The floor of a clean chamber is a 2.5 mm stainless sheet, slotted to let the air out. It needs support from below, because a fitter kneels on it during service.

- Four supports run from front to rear, each between two steel rails 660 mm apart. The rails are 50 mm high and their tops carry the floor's edges, so the supports end level with them.
- Two supports lie along the chamber's sides. The other two lie under the solid strips between rows of slots. These strips are only 15 mm wide, and at most 3 mm of a slot's end may be covered on either side.
- Load: 800 N, a fitter on one knee, at mid-length of one support.
- Room below the floor: 50 mm.
- The rails close both ends of each support.
- Yearly need: 240.

The slots limit the width. A strip of 15 mm with 3 mm allowed on each side gives 21 mm, so a 20 mm square tube fits and covers 2.5 mm of each slot's end.

With a 2 mm wall its section modulus is 725 mm³. One knee at mid-length gives 800 × 660 / 4 / 725 = 182 MPa if the ends could turn freely. S235 yields at 235 MPa, and the welded ends lower the stress further. The floor sheet also spreads some of the load to the next bearer, which is not counted here.

Plain steel tube, sawn square, is enough: nothing is screwed to it, and it welds straight to the rails. It is powder coated with the frame. Since the rails close both ends, a 3.2 mm hole in the underside, 50 mm from one end, lets out the air that welding heats.

The part in FreeCAD (millimetres):

```python
"""Floor bearer, stood on its front end: Z runs to the rear, and Y points down."""

import FreeCAD as App
import Part
from FreeCAD import Vector

Y = Vector(0, 1, 0)

BACK = 800
SKIN = 30  # from the front skin to the port wall
TUBE, WALL_T = 50, 10
FRAME_Y = (SKIN + WALL_T, BACK)
FRONT_POST, REAR_POST = FRAME_Y[0] + TUBE / 2, BACK - TUBE / 2
INNER_Y = (FRONT_POST + TUBE / 2, REAR_POST - TUBE / 2)
CROSS_L = INNER_Y[1] - INNER_Y[0]
VENT = 3.2
BEARER = (20, 20, 2)  # the chamber's floor bears a fitter who kneels on it


def bar(w, h, r, length):
    """A bar along Z, centred on it, with its long edges rounded."""
    box = Part.makeBox(w, h, length, Vector(-w / 2, -h / 2, 0))
    return box.makeFillet(r, [e for e in box.Edges if e.BoundBox.ZLength > length / 2])


w, h, wall = BEARER
length = CROSS_L

member = bar(w, h, 1.5 * wall, length)
member = member.cut(bar(w - 2 * wall, h - 2 * wall, 0.5 * wall, length))

# welded shut at both ends
member = member.cut(Part.makeCylinder(VENT / 2, h, Vector(0, 0, TUBE), Y))

result = member
Part.show(result)
```
